The blades of a drone's folding propeller pivot on bushes that stand on a hub. A part is needed to hold the upper ends of these bushes.

- Datum: the hub's flat upper face, on the rotor's axis. The face reaches 11 mm either way along the line of the pivots.
- Pivots: 19.75 mm either side. Each bush is 6 mm outside and ends level with the datum. An M4 screw with a 12 mm washer passes through from above.
- Two M3 socket screws hold the hub to the motor, 6 mm either side of the axis. Their heads are 5.5 mm across and lie 4.5 mm below the datum. A 2.5 mm key must reach them with this part fitted.
- Load: the blades pull apart with 740 N each at 5,900 rpm, of which this part takes up to 450 N.
- Used outdoors; 12,000 a year.

This is a flat tie between two screws, and 12,000 a year pay for a compound die that pierces and blanks it in one stroke. 5052-H32 sheet stamps cleanly and stands the weather; the plate is tumbled and clear anodised.

The ends have a radius of 6.5 mm, just covering the 12 mm washers. The weakest section lies across an inner hole: (13.5 − 5) × 2 mm = 17 mm². At 450 N it sees about 26 MPa, so 2 mm of thickness is ample.

The pivot holes are 4.2 mm for the M4 screws. The inner holes are 5 mm: wide enough for the 2.5 mm key, but smaller than the 5.5 mm screw heads. A motor screw that works loose therefore stays in the hub.

CAD program (build123d, mm):

```python
"""Hub plate."""

from build123d import *

BLADE_PIVOT = 19.75
HUB_HOLES = 6
HUB_END_R = 6.5
HUB_MID_HALF = 7.5
HUB_PLATE_T = 2


def hub_outline():
    with BuildSketch() as outline:
        with Locations((0, BLADE_PIVOT), (0, -BLADE_PIVOT)):
            Circle(HUB_END_R)
        waist = HUB_END_R - 1.5
        Polygon((HUB_MID_HALF, 0), (waist, BLADE_PIVOT), (-waist, BLADE_PIVOT), (-HUB_MID_HALF, 0), (-waist, -BLADE_PIVOT), (waist, -BLADE_PIVOT), align=None)
        fillet(outline.vertices().filter_by_position(Axis.Y, 1 - BLADE_PIVOT, BLADE_PIVOT - 1), 5)
    return outline.sketch


with BuildPart() as plate:
    extrude(hub_outline(), HUB_PLATE_T)
    with Locations((0, BLADE_PIVOT), (0, -BLADE_PIVOT)):
        Hole(2.1)
    with Locations((0, HUB_HOLES), (0, -HUB_HOLES)):
        Hole(2.5)

result = plate.part
```
